- Carries the two main wheels of a 59 g toy aircraft under its belly.
- Datum: middle of the axle line; x across, z up.
- Wheels: 17 mm across, centred at x ±16.3, hubs 3 mm long with a 3 mm bore. They turn freely and are put on by hand without tools.
- Belly: a groove 15.2 mm long across the craft and 3.6 wide, widening to 5.6 round in its middle, with its floor at z 11.9 and the belly's surface at z 10.5.
- From the groove's floor a boss hangs down, 3.2 mm across and 3.5 long, with a pilot hole for one 1.4 x 4 tapping screw.
- Hard landings put 20 N upward on each wheel. It must spring back.
- Our tools for this piece can have no side action.
- 100,000 a year.

The leg's bending settles the material. Each leg slopes from x 6 to x 12.6 and tapers from 3.7 to 2.7 mm, so the stress stays nearly even along it. Half way down, 20 N at 7 mm on a 3.2 mm section gives 44 MPa, plus 2 MPa of compression. ABS yields near 40 MPa; acetal, near 60, springs back and also slides well in the hubs.

Yoke, legs and axles are one injection moulding, parted through their middle so that no slide is needed. The yoke, 15 x 3.4 mm, fills the groove and stops the gear turning; its hub goes over the boss and takes the single screw.

Each 2.8 mm axle has a collar and, 3.24 mm further out, two barbs that keep the 3 mm hub on. A 1 mm slit lets the barbs, 3.65 mm across, close through the bore. The slit stands upright, so both prongs bear a landing on edge.

The part in build123d (millimetres):

```python
"""Landing gear. Two legs on a yoke; the axles lie along x through the origin."""

import math
from build123d import *

WALL = 1.0
SKIN = 0.9
DRAFT = 1.0
PLAY = 0.1
BELLY_Z = -15.5
CLEAR_D = 1.7
BOSS_D = 3.2
AXLE_Z = -26
AXLE_D = 2.8
WHEEL_X = 16.3
WHEEL_HUB_W = 3
SIDE_PLAY = 0.12
HIP_X, HIP_Z, KNEE_X, COLLAR_D, COLLAR_L = 6, -16.6, 12.6, 3.8, 1.2
HIP_D, LEG_D = 3.8, 2.7
AXLE_BARB_D, AXLE_BARB_W, AXLE_TIP = 3.65, 1.4, 1.3
AXLE_SPLIT = 1  # upright, so that both prongs bear a landing on edge
YOKE_L = 15
YOKE_W = 3.4
YOKE_HUB_D = 5.4
GEAR_BOSS_H = 3.5
CELL_Z = BELLY_Z + 2.3
GEAR_SEAT_Z = CELL_Z - SKIN


def slope(degrees):
    return math.tan(math.radians(degrees))


def block(x, y, z, width, length, height, draft=0.0, radius=0.0):
    """A block on the level z that narrows by the draft as it rises, or as it hangs if the height is negative."""
    with BuildPart(mode=Mode.PRIVATE) as made:
        with BuildSketch(Plane((x, y, z), x_dir=(1, 0, 0), z_dir=(0, 0, math.copysign(1, height)))):
            RectangleRounded(width, length, radius) if radius else Rectangle(width, length)
        extrude(amount=abs(height), taper=draft)
    return made.part


def peg(x, y, z, diameter, height, draft=0.0):
    """The same, round."""
    plane = Plane((x, y, z), z_dir=(0, 0, math.copysign(1, height)))
    if draft:
        return Solid.make_cone(diameter / 2, diameter / 2 - abs(height) * slope(draft), abs(height), plane)
    return Solid.make_cylinder(diameter / 2, abs(height), plane)


def turned(*profile):
    """A solid of revolution about z, from its (radius, z) corners."""
    with BuildPart(mode=Mode.PRIVATE) as made:
        with BuildSketch(Plane.XZ):
            with BuildLine():
                Polyline(*profile, close=True)
            make_face()
        revolve(axis=Axis.Z)
    return made.part


top, hip, knee = GEAR_SEAT_Z - AXLE_Z, Vector(HIP_X, 0, HIP_Z - AXLE_Z), Vector(KNEE_X, 0, 0)
shoulder, neck = WHEEL_X - WHEEL_HUB_W / 2 - SIDE_PLAY, WHEEL_X + WHEEL_HUB_W / 2 + SIDE_PLAY
r, heel, tip = AXLE_D / 2, KNEE_X - AXLE_D / 2 - 0.1, neck + AXLE_TIP
with BuildPart() as gear:
    add(Solid.make_cone(HIP_D / 2 - 0.05, LEG_D / 2, (knee - hip).length, Plane(hip, z_dir=knee - hip)))
    with BuildSketch(Plane.XY.offset(hip.Z)) as beam:
        Rectangle(HIP_X + HIP_D / 2, HIP_D / 2, align=Align.MIN)
        fillet(beam.vertices().sort_by_distance((HIP_X, HIP_D, hip.Z))[0], HIP_D / 2 - 0.1)
    revolve(axis=Axis((0, 0, hip.Z), (1, 0, 0)))
    with BuildSketch() as axle:
        Polygon((heel, 0), (tip, 0), (tip, r - 0.2), (neck, r), (shoulder, r), (shoulder, COLLAR_D / 2), (shoulder - COLLAR_L, COLLAR_D / 2),
                (shoulder - COLLAR_L, r + 0.1), (heel, r + 0.1), align=None)
        fillet(axle.vertices().group_by(Axis.X)[0].sort_by(Axis.Y)[-1], r)
    revolve(axis=Axis.X)
    # Two barbs on a split tip spring through the wheel; the split ends round, short of the collar
    barbs = Rot(0, 90, 0) * turned((0, neck), (AXLE_BARB_D / 2, neck), (AXLE_BARB_D / 2, neck + 0.3), (r - 0.1, tip), (0, tip))
    add(barbs & Box(3 * tip, 2 * AXLE_BARB_D, AXLE_BARB_W, mode=Mode.PRIVATE))
    with BuildSketch():
        with Locations((tip, 0)):
            SlotOverall(2 * (tip - shoulder - PLAY), AXLE_SPLIT)
    extrude(amount=COLLAR_D, both=True, mode=Mode.SUBTRACT)
    mirror(about=Plane.YZ)
    # The yoke lies in the belly's groove, and its hub goes over the screw's boss
    add(block(0, 0, hip.Z, YOKE_L, YOKE_W, top - hip.Z, DRAFT, radius=1.5))
    add(turned((0, top), (YOKE_HUB_D / 2 - 0.05, top), (YOKE_HUB_D / 2, hip.Z), (YOKE_HUB_D / 2 - 0.05, top - GEAR_BOSS_H - WALL), (0, top - GEAR_BOSS_H - WALL)))
    bore = BOSS_D / 2 + PLAY
    add([turned((0, top), (bore + 0.2, top), (bore, top - 0.3), (bore - 0.05, top - GEAR_BOSS_H), (0, top - GEAR_BOSS_H)), peg(0, 0, top, CLEAR_D, -top)], mode=Mode.SUBTRACT)

result = gear.part
```
